A stereo camera hangs from an arm by a yoke and is panned by hand, 120 degrees each way, about this upright shaft. From the yoke's top face, the yoke reaches 48 mm down with a 20 mm bore; above it a spring washer, two plain bushes of 20 mm bore and the hub between them fill the first 80.5 mm, then come a 1.5 mm thrust ring and an M17 x 1 lock nut 8.7 mm wide, under a cap with room up to 108 mm. A 6 mm cable runs through the middle and must be free to twist. Somebody may pull 150 N in any direction at the camera's handle, 147 mm off the axis and up to 140 mm below the yoke's top face, and the camera's weight adds about 4 N m; a friction pad rubs on the shaft, and 150 are made a year.

The shaft carries the camera, guides it and lets the cable through. I turn it from 303 stainless, which machines well and needs no plating where the pad rubs. A head 26 mm across and 3 mm thick sits under the yoke, so the weight hangs on a shoulder, and the press fit of 0.04 mm has to take only the bending and the turning. The 19.95 mm journal ends in a step at 80.5 mm. The nut tightens the ring against that step, so it can be locked hard without clamping the bushes. The 11 mm bore leaves the cable 2.5 mm all round. The cable can still rub on the bore's two mouths as it twists, and sharp corners there would cut into its jacket, so both are rounded to 1 mm. The handle's 150 N at 203 mm and about 4 N m from the camera's weight give 34 N m over 710 mm3, or 48 MPa. Seat, journal and thread come from one chucking, so they run true.

The part in FreeCAD (millimetres):

```python
"""Pan stub. z = 0 is the top of the yoke."""

import FreeCAD as App
import Part
from FreeCAD import Vector

RUN_FIT = 0.05
LEAD_IN = 0.5
PRESS_FIT = 0.04
BUSH_20_BORE = 20
BUSH_20_FLANGE_T = 1.5
GUK_17 = (17, 1, 8.7)  # thread, pitch, width; GUK slotted nuts, which lock by a polyamide ring
SPIGOT_H = 5
THREAD_SPARE = 4
KNUCKLE_HALF = 36
STUB_BORE = 11
STUB_MOUTH_R = 1  # the cable rubs on the bore's mouths as it twists
STUB_HEAD = 26
STUB_HEAD_T = 3
WAVE_T = 0.5
YOKE_HALF = 24
STUB_JOURNAL = WAVE_T + 2 * BUSH_20_FLANGE_T + 2 * KNUCKLE_HALF + SPIGOT_H


def turned(profile):
    """A round piece about z, from the corners (radius, z) of its half section."""
    points = [Vector(x, 0, z) for x, z in profile]
    face = Part.Face(Part.makePolygon(points + points[:1]))
    return face.revolve(Vector(0, 0, 0), Vector(0, 0, 1), 360)


def threaded_end(nut, z, bore):
    """The corners of a spindle's end, from the lock nut's shoulder at z to the bore."""
    d, pitch, nut_width = nut
    relief, width = d - 1.5 * pitch, 2 * pitch
    end = z + nut_width + THREAD_SPARE
    return [(relief / 2, z), (relief / 2, z + width), (d / 2, z + width), (d / 2, end - pitch), (d / 2 - pitch, end), (bore / 2, end)]


def journal(d, z):
    return [((d - RUN_FIT) / 2, z[0]), ((d - RUN_FIT) / 2, z[1] - LEAD_IN), ((d - RUN_FIT) / 2 - LEAD_IN, z[1])]


r, low, head = (BUSH_20_BORE + PRESS_FIT) / 2, -2 * YOKE_HALF, STUB_HEAD / 2
foot = low - STUB_HEAD_T

stub = turned([(STUB_BORE / 2, foot), (head, foot), (head, low), (r, low), (r, -1), *journal(BUSH_20_BORE, (-0.5, STUB_JOURNAL)), *threaded_end(GUK_17, STUB_JOURNAL, STUB_BORE)])
mouths = [e for e in stub.Edges if isinstance(e.Curve, Part.Circle) and abs(e.Curve.Radius - STUB_BORE / 2) < 1e-3]
stub = stub.makeFillet(STUB_MOUTH_R, mouths)

result = stub
Part.show(result)
```
